The base of an indoor robot has a flat platform that sticks out from the wall of a deep well. We need the rib that stops the platform bending up when a castor under it hits a sill.

Datum: the corner where the platform's underside meets the well's wall, at 90° with a 4 mm inside radius. The wall is flat for 57 mm down, then curves away. The platform is 4 mm thick and runs 190 mm out. It has a slot 20.4 mm long and 3.4 mm wide for locating the rib, centred 125 mm out. A cross rib, 3 mm thick and 20 mm deep, runs under the platform at right angles to yours, 50 mm out, and must pass through unbroken.

Worst load: 380 N upward, 150 mm out, all on one rib. Platform and wall are mild steel. Dry indoor use; 2,400 a year.

The rib must carry 380 N at 150 mm into the wall and let another rib cross it. I laser cut it from 3 mm S235, which suits the 3.4 mm slot and welds to its neighbours.

It is a tapered plate: 57 mm deep at the wall, using all of the flat, and 12 mm at its tip 160 mm out, where little moment is left. A tenon 20 mm long rises 2.5 mm into the slot and sets the rib for welding without showing above the platform. The corner is cut off by 5 mm to clear the bend's radius.

The crossing rib passes through a notch 3.4 mm wide and 20 mm deep, open at the top. Under it 28 mm of steel remain, the weakest section: 380 × 98/395 = about 95 MPa, counting nothing of the platform, against a yield of 235. Tumbling breaks the cut edges before coating.

CAD program (CadQuery, mm):

```python
"""Gusset."""

import cadquery as cq

PLATE = 3
WELL_Y = 135
CROSS_RIB_Y = 185
CROSS_RIB_H = 20
GUSSET_END = 295
GUSSET_H = 57
TENON, TENON_PLAY = 20, 0.4
GUSSET_TENON_Y = 260

long, tenon = GUSSET_END - WELL_Y, GUSSET_TENON_Y - WELL_Y
gusset = (
    cq.Workplane("XY")
    .polyline([(0, -GUSSET_H), (25, -GUSSET_H), (long, -12), (long, 0), (5, 0), (0, -5)])
    .close()
    .extrude(PLATE / 2, both=True)
    .union(cq.Workplane("XY").center(tenon, 0).box(TENON, 2 * PLATE - 1, PLATE))
    .cut(
        cq.Workplane("XY")
        .center(CROSS_RIB_Y - WELL_Y, 0)
        .box(PLATE + TENON_PLAY, 2 * CROSS_RIB_H, PLATE)
    )
)

result = gusset
```
